A drone's front legs are one steel bow that must be free to flex where it passes under the pod, so it bears on the pod's mounting block through two of these parts, 35 mm either side of the centre. At each, the bow has an ear 12 mm wide and 72 mm long, with M5 screws 60 mm apart on its middle line, and the block leaves a 3 mm gap above it. A hard landing presses each one with 1,010 N while the bow tilts by about 3°, outdoors from -20 to 40 °C; 120 are needed a year.

The pad works as a soft hinge: it carries the push but lets the bow tilt. That calls for a narrow strip. At 12 mm wide, a 3° tilt moves its edges by only 6 x 0.05 = 0.3 mm, a tenth of its 3 mm thickness, so it resists the bow very little.

Its length of 72 mm gives it area. With the holes taken out, about 810 mm² carries 1,010 N at 1.2 MPa, a moderate pressure for rubber.

The two screw holes are 5.4 mm wide and lie on the middle line, 60 mm apart, so the tilt doesn't pry at the screws. The corners have a 3 mm radius.

I choose EPDM because it stands weather and stays elastic at -20 °C. The strip is cut from flat sheet on the laser, which needs no mould.

The model, in CadQuery:

```python
"""Gear pad."""

import cadquery as cq

LEG_HOLE = 5.4
GEAR_PAD = (12, 72, 3)
GEAR_HOLES = [(0, side * (GEAR_PAD[1] - GEAR_PAD[0]) / 2) for side in (-1, 1)]

thickness = GEAR_PAD[2]
d = LEG_HOLE

strip = (
    cq.Workplane("XY")
    .box(*GEAR_PAD[:2], thickness, centered=(True, True, False))
    .edges("|Z")
    .fillet(3)
    .cut(cq.Workplane("XY").pushPoints(GEAR_HOLES).circle(d / 2).extrude(thickness))
)

result = strip
```
